Design the carrying handle for a pool cleaner. The owner hauls the machine out full of water by it, with bare wet fingers or with a pole hook bent from 12 mm rod.

The worst pull is 150 N, backward and up at 30° to the horizontal. It acts in the middle of the grip.

The handle stands on a deck that falls 1 in 40 toward the tail. Take as datum a plane through the deck, square to the machine's length but leaning 20° backward. Four 3.5 mm thread-forming screws come up through the deck parallel to that plane and 2.5 mm in front of it, at 69.5 and 79.5 mm on either side of the middle. They reach 8 mm above the datum line on the deck. Nothing may stand more than 70 mm above the deck.

It lives in sun and chlorinated water. We build 30,000 a year.

A wet hand and a 12 mm hook must both fit under the grip, and 150 N must not break it. ASA suits the sun, and injection moulding gives a finger-shaped grip in one piece.

The handle leans with its screws and is 174 mm wide over legs of 24 mm, which leaves a 126 mm opening. The grip is 21 mm deep and 15 mm thick, with five scallops 3 mm deep at a 25 mm pitch for the fingers. The handle is 58 mm high along its lean, so at its tightest about 33 mm stays free above the deck. A height of 43 mm would leave only 18 mm. That passes the hook but not a hand: a thick finger measures over 20 mm, and a grip to haul by wants about 30 mm. The top comes to about 56 mm above the deck, within the 70 mm allowed.

A solid bar would sink and cool slowly, so the back is hollowed to 2 mm walls, with four ribs between the scallops. The pull splits into 115 N along the legs and 96 N backward. Over 150 mm between leg centres, with hinged ends, the middle scallop sees about 9 + 18 = 27 MPa, against roughly 45 for ASA.

Thick pads in the legs hold the screws. The pull tips the handle over the back edge of its feet, 10 mm behind the screws, and draws on each of the four with (96 × 46.5 + 115 × 7.5) / (4 × 10), or about 130 N. A 3.5 mm screw with 6 mm of thread in ASA holds several times that. The front edges are rounded by 5 mm.

CAD program (build123d, mm):

```python
"""Handle. Built flat: y runs up its legs, z out of its front."""

import math
from build123d import *

THIN = 2
DRAFT = 1
FINE_DRAFT = 0.6
FAR = 300
LARGE = (3.5, 2.8, 3.9, 7.5)
PILOT = 1
DECK = 153
DECK_FALL = 1 / 40


def deck(y):
    """Height of the flat deck, which falls toward the tail."""
    return DECK - y * DECK_FALL


HANDLE_Y, HANDLE_LEAN, HANDLE_SPAN, HANDLE_H, HANDLE_LEG, HANDLE_GRIP, HANDLE_T = 154, 20, 174, 58, 24, 21, 15  # 33 free under the grip
SCALLOPS, SCALLOP_PITCH, SCALLOP_R, SCALLOP_DEPTH = 5, 25, 22, 3
HANDLE_SCREWS = (69.5, -69.5, 79.5, -79.5)
HANDLE_BOSS = 2.5
HANDLE = Plane((0, HANDLE_Y, deck(HANDLE_Y)), x_dir=(1, 0, 0), z_dir=Vector(0, -1, 0).rotate(Axis.X, -HANDLE_LEAN))


def tan(angle):
    return math.tan(math.radians(angle))


def rectangle(x, y):
    return outline([(x[0], y[0]), (x[1], y[0]), (x[1], y[1]), (x[0], y[1])])


def oblong(width, length, radius, at=(0, 0), grow=0.0):
    with BuildSketch() as sketch:
        with Locations(at):
            RectangleRounded(width + 2 * grow, length + 2 * grow, radius + grow)
    return sketch.face()


def outline(points, radius=0.0):
    """A polygon that faces +Z. A third number in a point rounds that corner; radius rounds the others."""
    flat = [p[:2] for p in points]
    turning = sum(a[0] * b[1] - a[1] * b[0] for a, b in zip(flat, flat[1:] + flat[:1]))
    face = Face(Wire.make_polygon(flat if turning > 0 else flat[::-1]))
    for point in points:
        if r := point[2] if len(point) > 2 else radius:
            face = face.fillet_2d(r, [face.vertices().sort_by_distance(point[:2])[0]])
    return face


def drafted(face, wide, narrow, draft=DRAFT):
    """The face at height wide, extruded to height narrow and shrinking by the draft on its way."""
    rise = (0, 0, abs(narrow - wide))
    solid = Solid.extrude(face, rise)
    if draft:
        solid = solid.draft([side for side in solid.faces() if abs(side.normal_at().Z) < 0.5], Plane.XY, draft)
    return Pos(0, 0, wide) * (solid if narrow > wide else solid.mirror(Plane.XY))


def pegs(points, diameter, wide, narrow, draft=FINE_DRAFT):
    """Round bosses or core pins, of that diameter at height wide."""
    length, planes = abs(narrow - wide), [Plane((*p[:2], wide), z_dir=(0, 0, narrow - wide)) for p in points]
    if not draft:
        return [Solid.make_cylinder(diameter / 2, length, plane) for plane in planes]
    return [Solid.make_cone(diameter / 2, diameter / 2 - length * tan(draft), length, plane) for plane in planes]


def pilots(points, screw, mouth, end):
    """Drafted holes for thread-forming screws."""
    return pegs(points, screw[PILOT] + 0.1, mouth, end)


def along_x(points, start, end):
    """A profile in y and z, extruded."""
    return Solid.extrude(Plane.YZ.offset(start) * outline(points), (end - start, 0, 0))


def cut(solids):
    add(solids, mode=Mode.SUBTRACT)


def under_deck(lift=0.0):
    return along_x([(-FAR, 0), (FAR, 0), (FAR, deck(FAR) + lift), (-FAR, deck(-FAR) + lift)], -FAR, FAR)


def handle_bar(wall):
    """The handle's outside, or with a wall the room in its back."""
    half, inner, low = HANDLE_SPAN / 2 - wall, HANDLE_SPAN / 2 - HANDLE_LEG + wall, HANDLE_H - HANDLE_GRIP + wall
    dip, centre = SCALLOP_PITCH / 2, low - wall + SCALLOP_DEPTH - SCALLOP_R
    crest = 6 - wall  # radius between two scallops
    rise = centre + math.sqrt((SCALLOP_R + 6) ** 2 - dip ** 2)
    mids = [SCALLOP_PITCH * (k - (SCALLOPS - 1) / 2) for k in range(SCALLOPS)]
    touch = (SCALLOP_R + wall) / (SCALLOP_R + 6)
    with BuildPart() as bar:
        with BuildSketch() as plan:
            with BuildLine():
                FilletPolyline((-half, -20), (-half, HANDLE_H - wall), (half, HANDLE_H - wall), (half, -20), radius=36 - wall)
                for x in mids:
                    left = (x - dip * touch, centre + (rise - centre) * touch) if x > mids[0] else (x, centre + SCALLOP_R + wall)
                    right = (x + dip * touch, centre + (rise - centre) * touch) if x < mids[-1] else (x, centre + SCALLOP_R + wall)
                    RadiusArc(left, right, SCALLOP_R + wall)
                    if x < mids[-1]:
                        RadiusArc(right, (x + SCALLOP_PITCH - dip * touch, right[1]), -crest)
                for s in (1, -1):
                    bend = inner - mids[-1]
                    top = centre + SCALLOP_R + wall
                    RadiusArc((s * mids[-1], top), (s * inner, top - bend), s * bend)
                    Polyline((s * inner, top - bend), (s * inner, -20), (s * half, -20))
            make_face()
        add(drafted(plan.face(), -HANDLE_T / 2 - wall, HANDLE_T / 2 - wall, 1.5))
        fillet(bar.faces().sort_by(Axis.Z)[-1].edges().filter_by(lambda e: e.center().Y > -19), 5 - wall)
    return bar.part


def handle_pilots():
    return [Rot(-90, 0, 0) * hole for hole in pilots([(x, -HANDLE_BOSS) for x in HANDLE_SCREWS], LARGE, -2, 9)]


local, front = HANDLE.location.inverse(), HANDLE_T / 2
with BuildPart() as room:
    add(handle_bar(THIN))
    cut([*(drafted(oblong(1.6, 40, 0.5, (SCALLOP_PITCH * (k - SCALLOPS / 2), HANDLE_H - 10)), front, 1 - front, FINE_DRAFT)
           for k in range(1, SCALLOPS)),
         *(drafted(rectangle((x - 3.3, x + 3.3), (-8, 11)), front, HANDLE_BOSS - 3.4, FINE_DRAFT) for x in HANDLE_SCREWS)])
with BuildPart() as handle:
    add(handle_bar(0))
    cut([room.part, local * under_deck()])
    cut(handle_pilots())

result = handle.part
```
